A pipette's plunger meets a soft stop when the set volume is delivered, then a hard one after the last drop is blown out. This part makes both. Heights are from a ledge in the handle.
- The ledge has an 8 mm hole; the bore above it is 16.6 mm, widening to 16.9 mm.
- The plunger's hub comes down the middle: a shoulder 10.5 mm across, at 19.2 mm when at rest at 300 µL, with a 7.4 mm spigot below that passes through the ledge.
- Soft stop after 15 mm of travel, hard stop 3 mm later.
- A spring stands on the ledge, 13.8 mm inside and 16.2 mm outside, 1.34 N/mm, 21 mm free. Fitted length 14 mm.
- It holds this part up against a calibration nut at 15.2 mm, whose bore is 10.9 mm.
- Up to 40 N at the hard stop.
- At the soft stop, 0.05 mm of error is 1 µL.
- 4 to 40 °C, damp air; 20,000 a year.

The soft stop sets the delivered volume, so this part must keep its height. I mould it in PBT-GF30, which is stiff and takes up very little water.

It is a cup with a flange. The spring pushes the flange up while the hub lands on the cup's floor, low down inside the spring. That way the spring gets its 14 mm without adding height.

The heights follow from the travel. The floor is 19.2 − 15 − 3 = 1.2 mm thick, and the whole cup is 15.2 − 3 = 12.2 mm high, so it meets the ledge after 3 mm. There the floor is squeezed directly between hub and ledge, at about 40 / (π × (5.25² − 3.95²)) = 1.1 MPa.

The floor's 7.9 mm hole passes the spigot. The body, at most 13.4 mm across, clears the spring, and the 16.5 mm flange covers the coils and still slides in the bore. A flat on the flange keeps the gate's mark off the bore.

The model, in CadQuery:

```python
"""Stop sleeve.

Z = 0 is its underside, 3 mm above the ledge when at rest.
LEDGE_TOP and CALIBRATION_Z are heights from the handle's foot, 81.3 mm below the ledge.
"""

import cadquery as cq

BLOW_OUT = 3
RING_T = 1.2
LEDGE_TOP = 81.3
CALIBRATION_Z = 96.5
SLEEVE_FLAT = 7.9

high = CALIBRATION_Z - LEDGE_TOP - BLOW_OUT
sleeve = (
    cq.Workplane("XZ")
    .polyline([(3.95, 0), (6.6, 0), (6.72, high - RING_T), (8.25, high - RING_T), (8.25, high), (5.62, high), (5.5, RING_T), (3.95, RING_T)])
    .close()
    .revolve(360, (0, 0), (0, 1))
)
sleeve = sleeve.cut(cq.Workplane("YZ", origin=(SLEEVE_FLAT, 0, 0)).rect(20, 40).extrude(5))  # a flat for the gate

result = sleeve
```
